Two of these stand upright in a drone's nose, one on each side of the pilot's camera. x is measured forward from the craft's centre, height from the lower deck's upper face, in mm.

- The decks are 35 apart, set by metal posts, and each is 2 thick. The upper one is screwed down last.
- Lower deck slot: x = 62.98 to 82.02, square ends, 2.25 wide.
- Upper deck slots: round-ended, 2.25 wide, x = 58.4 to 64.6 and 78.4 to 83.6.
- Camera: 19 wide and 19 square seen from the side, with an M2 screw at its centre and a second 6 behind it. It must tilt from level to 60° up and lock there.
- A loose connector, 2.9 high, lies on the deck beneath the camera.
- The plate must not rattle, and nothing may project above the upper deck.
- 2,000 a year.

The slots hold the plate, so it needs no screws of its own. I rout it from 2 mm phenolic laminate, which is light and fits the 2.25 mm slots even when the sheet runs thick.

One lower tongue, 19 mm long, fits its slot with 0.05 mm of play and sets the plate fore and aft. Two short upper tongues, 4 and 3 mm long, hold it sideways. They rise 1.95 mm, so they end flush. The shoulders are 35.05 mm apart in a 35 mm gap, so the upper deck's screws clamp the plate and it can't rattle. Small round reliefs beside each tongue let the shoulders seat fully.

As the camera tilts, its corners sweep a radius of 13.4 mm. With the pivot 19 mm up they pass 5.6 mm above the deck, over the connector, and 2.6 mm below the upper deck. The second screw runs in an arc of 6 mm radius over 60° and locks the tilt. A 6 x 22 mm window behind it saves mass.

The model, in CadQuery:

```python
"""Camera plate. Drawn flat: x as on the frame, y up from the lower deck."""

import math

import cadquery as cq

DECK_T = 2
DECK_GAP = 35
TOP_T = 2
M2_CLEAR = 2.2
CHEEK_T = TOP_T
CHEEK_X = (57, 86)
LOWER_TABS, UPPER_TABS = [(63, 82)], [(59.5, 63.5), (79.5, 82.5)]  # from x, to x
CHEEK_SQUEEZE = 0.05  # the shoulders stand above the standoffs, so the top deck's screws clamp them
CHEEK_H = DECK_GAP + CHEEK_SQUEEZE
CUTTER_RELIEF_R = 1.1
CAMERA_PIVOT, CAMERA_TILT_R = (77, 19), 6
CHEEK_WINDOW = (64, DECK_GAP / 2, 6, 22, 2.5)  # x, height, length, width, radius


def tilt_point(radius, angle):
    """A point about the camera's pivot."""
    return radius * math.cos(math.radians(angle)), radius * math.sin(math.radians(angle))


outline = cq.Workplane("XY").moveTo(CHEEK_X[0], 0)
for start, end in LOWER_TABS:
    outline = (
        outline.lineTo(start - 2 * CUTTER_RELIEF_R, 0)
        .threePointArc((start - CUTTER_RELIEF_R, CUTTER_RELIEF_R), (start, 0))
        .lineTo(start, -DECK_T)
        .lineTo(end, -DECK_T)
        .lineTo(end, 0)
        .threePointArc((end + CUTTER_RELIEF_R, CUTTER_RELIEF_R), (end + 2 * CUTTER_RELIEF_R, 0))
    )
outline = outline.lineTo(CHEEK_X[1], 0).lineTo(CHEEK_X[1], CHEEK_H)
for start, end in reversed(UPPER_TABS):
    outline = (
        outline.lineTo(end + 2 * CUTTER_RELIEF_R, CHEEK_H)
        .threePointArc((end + CUTTER_RELIEF_R, CHEEK_H - CUTTER_RELIEF_R), (end, CHEEK_H))
        .lineTo(end, DECK_GAP + TOP_T)
        .lineTo(start, DECK_GAP + TOP_T)
        .lineTo(start, CHEEK_H)
        .threePointArc(
            (start - CUTTER_RELIEF_R, CHEEK_H - CUTTER_RELIEF_R),
            (start - 2 * CUTTER_RELIEF_R, CHEEK_H),
        )
    )
plate = outline.lineTo(CHEEK_X[0], CHEEK_H).close().extrude(CHEEK_T)

x, height, length, width, radius = CHEEK_WINDOW
window = (
    cq.Workplane("XY", origin=(x, height, 0))
    .rect(length, width)
    .extrude(CHEEK_T)
    .edges("|Z")
    .fillet(radius)
)

# the camera's second screw locks its tilt
inner, outer = CAMERA_TILT_R - M2_CLEAR / 2, CAMERA_TILT_R + M2_CLEAR / 2
tilt = (
    cq.Workplane("XY", origin=(*CAMERA_PIVOT, 0))
    .moveTo(*tilt_point(outer, 180))
    .threePointArc(tilt_point(outer, 210), tilt_point(outer, 240))
    .tangentArcPoint(tilt_point(inner, 240), relative=False)
    .threePointArc(tilt_point(inner, 210), tilt_point(inner, 180))
    .tangentArcPoint(tilt_point(outer, 180), relative=False)
    .close()
    .extrude(CHEEK_T)
)

pivot = cq.Workplane("XY", origin=(*CAMERA_PIVOT, 0)).circle(M2_CLEAR / 2).extrude(CHEEK_T)

result = plate.cut(window).cut(tilt).cut(pivot)
```
